We need the small pinion of a servo's first compound gear. A plastic wheel brings the motor's torque to it, and it drives the next gear.

- Runs freely on a fixed hardened pin of 1.47 mm.
- Stands on a plastic thrust face (height 0); another gear rests on it at height 4.0 mm.
- Carries the plastic wheel, 10.4 mm across, at heights 0.1 to 1.2 mm. The two may never slip at 17 mN m.
- Drives a 41-tooth wheel, module 0.25, shift -0.45, 6.375 mm away, at heights 3.0 to 3.8 mm. Reduction 41:10.
- Free speed about 3,100 rpm, in grease.
- Hobs available start at module 0.3 and reamers at 2 mm.

Annual need: 100,000.

One toothed profile over the full 4.0 mm does two jobs. Its upper part drives the next wheel, and its lower part keys the plastic wheel, which can be moulded round the teeth. No knurl, flat or press fit is needed.

Ten teeth would be badly undercut, so they have +0.45 profile shift, and their tips are shortened slightly to keep a land. The pinion is 3.2 mm across the tips and 2.08 mm at the root. With a 1.5 mm bore that leaves only 0.29 mm of wall, which is why it is steel.

It is metal injection moulded in stainless 420, since neither the hobs nor the reamers go this small, then hardened to 50 HRC and tumbled. A 0.15 mm lead-in at the lower end helps it onto the pin and leaves most of the end as a thrust face.

The model, in OpenSCAD:

```openscad
// Gear 1 pinion.

$fn = 96;
eps = 0.01;

// Mesh 2
MODULE = 0.25;
PINION = 10;
SHIFT = 0.45;
TIP_CUT = 0.05;
ROOT_CUT = 0.05;
FACE = 0.8;

PRESSURE_ANGLE = 20;
DEDENDUM = 1.25;  // in modules
ROOT_ARC_H = 0.57;  // in modules; the wheels' roots blend into their flanks
WHEEL_GAP = 0.2;
THRUST_H = 0.1;
MIDDLE_BORE = 1.5;
FINE_LEAD_IN = 0.15;
WELL_Z = 15.4;
HOOD_Z = 18.4;
GEAR_1_Z = WELL_Z + THRUST_H;
WHEEL_2_Z = HOOD_Z + THRUST_H;
WHEEL_3_Z = WHEEL_2_Z + FACE + WHEEL_GAP;
PINION_1_L = WHEEL_3_Z - GEAR_1_Z;

FLANK_STEPS = 16;
TIP_STEPS = 4;
ROOT_STEPS = 24;

function point(r, a) = [r * cos(a), r * sin(a)];

// The involute function, in degrees.
function involute(a) = tan(a) * 180 / PI - a;

// The outline of an involute gear with fully rounded roots; its first tooth stands on +X.
// Addendum and dedendum are in modules.
module teeth(mod, count, shift, addendum, dedendum) {
    pitch_r = mod * count / 2;
    base_r = pitch_r * cos(PRESSURE_ANGLE);
    tip_r = pitch_r + mod * (shift + addendum);
    root_r = pitch_r + mod * (shift - dedendum);
    thickness = mod * (PI / 2 + 2 * shift * tan(PRESSURE_ANGLE));

    function half_angle(r) =
        thickness / 2 / pitch_r * 180 / PI
        + involute(PRESSURE_ANGLE) - involute(acos(min(base_r / r, 1)));

    start_r = max(base_r, root_r + ROOT_ARC_H * mod);
    radii = [for (i = [0:FLANK_STEPS]) start_r + (tip_r - start_r) * i / FLANK_STEPS];
    step = 360 / count;
    foot = half_angle(start_r);
    tip = half_angle(tip_r);

    // The root arc runs from flank to flank through root_r, centred midway between two teeth.
    end = point(start_r, step / 2 - foot);
    arc_x = (start_r * start_r - root_r * root_r) / (2 * (end.x - root_r));
    arc_r = arc_x - root_r;
    arc_a = atan2(end.y, end.x - arc_x);

    polygon([
        for (k = [0:count - 1]) let (a = k * step) each [
            for (r = radii) point(r, a - half_angle(r)),
            for (i = [1:TIP_STEPS - 1]) point(tip_r, a + tip * (2 * i / TIP_STEPS - 1)),
            for (i = [FLANK_STEPS:-1:0]) point(radii[i], a + half_angle(radii[i])),
            for (i = [1:ROOT_STEPS - 1])
                let (t = 360 - arc_a - (360 - 2 * arc_a) * i / ROOT_STEPS)
                point(arc_x, a + step / 2) + point(arc_r, a + step / 2 + t)
        ]
    ]);
}

// A moulded bore with a lead-in at its lower end, where the pin or shaft enters.
module gear_bore(diameter, length, lead_in) {
    rotate_extrude()
        polygon([
            [0, -eps],
            [diameter / 2 + lead_in + eps, -eps],
            [diameter / 2, lead_in],
            [diameter / 2, length + eps],
            [0, length + eps]
        ]);
}

difference() {
    linear_extrude(PINION_1_L)
        teeth(MODULE, PINION, SHIFT, 1 - TIP_CUT, DEDENDUM + ROOT_CUT);
    gear_bore(MIDDLE_BORE, PINION_1_L, FINE_LEAD_IN);
}
```
